- Fills out the back of a toy robot's chest on the right side as seen from the front, tapering from a wide shoulder to a narrow waist. It shows from the front and should take other bricks there.
- Datum: the lowest of seven sockets in the back of a standing brick. The sockets are 4.8 mm wide, at 8 mm pitch straight up (z = 0 to 48). x runs outward.
- A battery box ends at x = -4.1. A cross brick begins at z = 60.1. The arm hangs from x = 32 outward.
- A shaft coupling turns in front at x = 12, from z = 24 to 40. It leaves 1.95 mm in front of the plane of the brick's back. Its shaft runs past the whole plate and leaves 3.4 mm. At z = 56 to 60 a link of the shoulder crosses from x = 0.3 to 31.7 and leaves 2.1 mm.
- A hand that holds the chest presses it on the brick with up to 15 N.
- Building system: studs 4.88 across and 1.7 high, plates 3.2 thick, bricks 9.6.
- 100,000 a year, pushed on and pulled off by children.

The seven sockets set one straight edge, and the taper sets the other. I make it a 3.2 mm plate, 63.8 mm long, 7.8 mm wide at the waist and 31.8 at the shoulder, in ABS from a plain two-plate mould.

One column of eight studs runs up the straight edge. Eight more studs fill the taper wherever a whole one fits, so other bricks can be built on. Directly on the standing brick the plate would leave no room for them: a brick with its own stud needs 11.3 mm, and the shaft leaves 3.4 and the link 2.1. So the plate sits one brick further back, on a column of four 1x2 bricks, which I ask the robot's designer to add behind the standing brick. Their 9.6 mm make it 11.55 mm at the coupling, 11.7 at the link and 13 at the shaft, so a brick fits with 0.25 mm to spare at the coupling. To get over the studs a brick needs another 1.7 mm, 13 in all, so it has to be put on while the plate is off the robot.

The eight studs of the straight edge go into the four 1x2 bricks, each gripping by 0.08 mm. Seven of those bricks' own studs go into the standing brick. The eighth stands free above it and, at 1.7 mm high, passes the link by 0.4 mm.

The back is hollow, with 1.5 mm walls and a 1.2 mm deck, so that it cools faster and sinks less than a solid plate. A stud and the deck behind it are still 2.9 mm thick together, so a slight sink can form there. Seven tubes of 6.5 mm stand in it, each placed to touch up to four studs of a plate pressed on from behind. Near the raked edge there is no room for one.

CAD program (FreeCAD, mm):

```python
"""Wing plate right.

The origin is the middle of the plate's back; x runs outward, y up and z forward.
The plate sits on four 1x2 bricks, 9.6 high, behind the standing brick,
so the brief's datum, the lowest socket, lies at (-12, -28, 12.8).
"""

import math
import FreeCAD as App
import Part
from FreeCAD import Vector

M = 8.0  # module: pitch of studs and holes
PLAY = 0.1  # each side of a piece stands back from the grid
GRIP = 0.08  # interference of studs, and of what the factory presses in
DRAFT = 0.6
PLATE = 3.2
WALL, DECK = 1.5, 1.2
SOCKET = M - 2 * PLAY - 2 * WALL  # 4.8: the room for a stud
STUD_D, STUD_H, STUD_EDGE = SOCKET + GRIP, 1.7, 0.3
TUBE_D, TUBE_BORE = M * math.sqrt(2) - SOCKET, 4.6  # tubes under wide plates touch four studs
Z = Vector(0, 0, 1)


def grid(nx, ny):
    return [((i - (nx - 1) / 2) * M, (j - (ny - 1) / 2) * M) for i in range(nx) for j in range(ny)]


def outline(points):
    return Part.Face(Part.makePolygon(points + points[:1]))


def corners(points):
    """Each point of a counterclockwise outline, with the inward normals of the sides before and after it."""
    normals = [Z.cross(b - a).normalize() for a, b in zip(points, points[1:] + points[:1])]
    return [(p, normals[i - 1], normals[i]) for i, p in enumerate(points)]


def mitre(p, before, after, distance):
    return p + (before + after) * (distance / (1 + before.dot(after)))


def drafted(points, height):
    """A prism whose sides lean inward by DRAFT, with a cone at each re-entrant corner."""
    lean = height * math.tan(math.radians(DRAFT))
    up = Z * height
    faces, rim, tops = [outline(points)], [], []
    for p, before, after in corners(points):
        if before.cross(after).z > 0:
            tops.append([mitre(p, before, after, lean) + up])
        else:
            middle = (before + after).normalize()
            tops.append([p + normal * lean + up for normal in (before, middle, after)])
            angle = math.degrees(before.getAngle(after))
            faces.append(Part.LineSegment(p, tops[-1][-1]).toShape().revolve(p, Z, angle))
    for i, top in enumerate(tops):
        start, end = tops[i - 1][-1], top[0]
        faces.append(outline([points[i - 1], points[i], end, start]))
        rim.append(Part.LineSegment(start, end).toShape())
        if len(top) == 3:
            rim.append(Part.Arc(*top).toShape())
    faces.append(Part.Face(Part.Wire(rim)))
    return Part.makeSolid(Part.makeShell(faces))


def turned(points):
    """The solid of revolution of an (r, z) profile."""
    return outline([Vector(r, 0, z) for r, z in points]).revolve(Vector(0, 0, 0), Z, 360)


def stud():
    r = STUD_D / 2
    return turned([(0, 0), (r, 0), (r, STUD_H - STUD_EDGE), (r - STUD_EDGE * 0.6, STUD_H), (0, STUD_H)])


def plate(shape, studs, tubes):
    depth = PLATE - DECK
    room = outline([mitre(p, before, after, WALL) for p, before, after in corners(shape)])
    part = drafted(shape, PLATE).cut(room.extrude(Z * depth))
    tube = Part.makeCylinder(TUBE_D / 2, depth).cut(Part.makeCylinder(TUBE_BORE / 2, depth))
    added = [tube.translated(Vector(x, y, 0)) for x, y in tubes]
    added += [stud().translated(Vector(x, y, PLATE)) for x, y in studs]
    return part.multiFuse(added).removeSplitter()


wide, long = 2 * M - PLAY, 4 * M - PLAY
shape = [
    Vector(-wide, -long, 0),
    Vector(-M - PLAY, -long, 0),
    Vector(-M - PLAY, M - long, 0),
    Vector(wide, long, 0),
    Vector(-wide, long, 0),
]
inside = lambda x, y: -M + (y + 3 * M) * 3 / 7 - x  # room between a point and the raked edge
studs = [(x, y) for x, y in grid(4, 8) if x < -M or inside(x, y) > 3]

result = plate(shape, studs, tubes=[(x, y) for x, y in grid(3, 7) if inside(x, y) > 6])
Part.show(result)
```
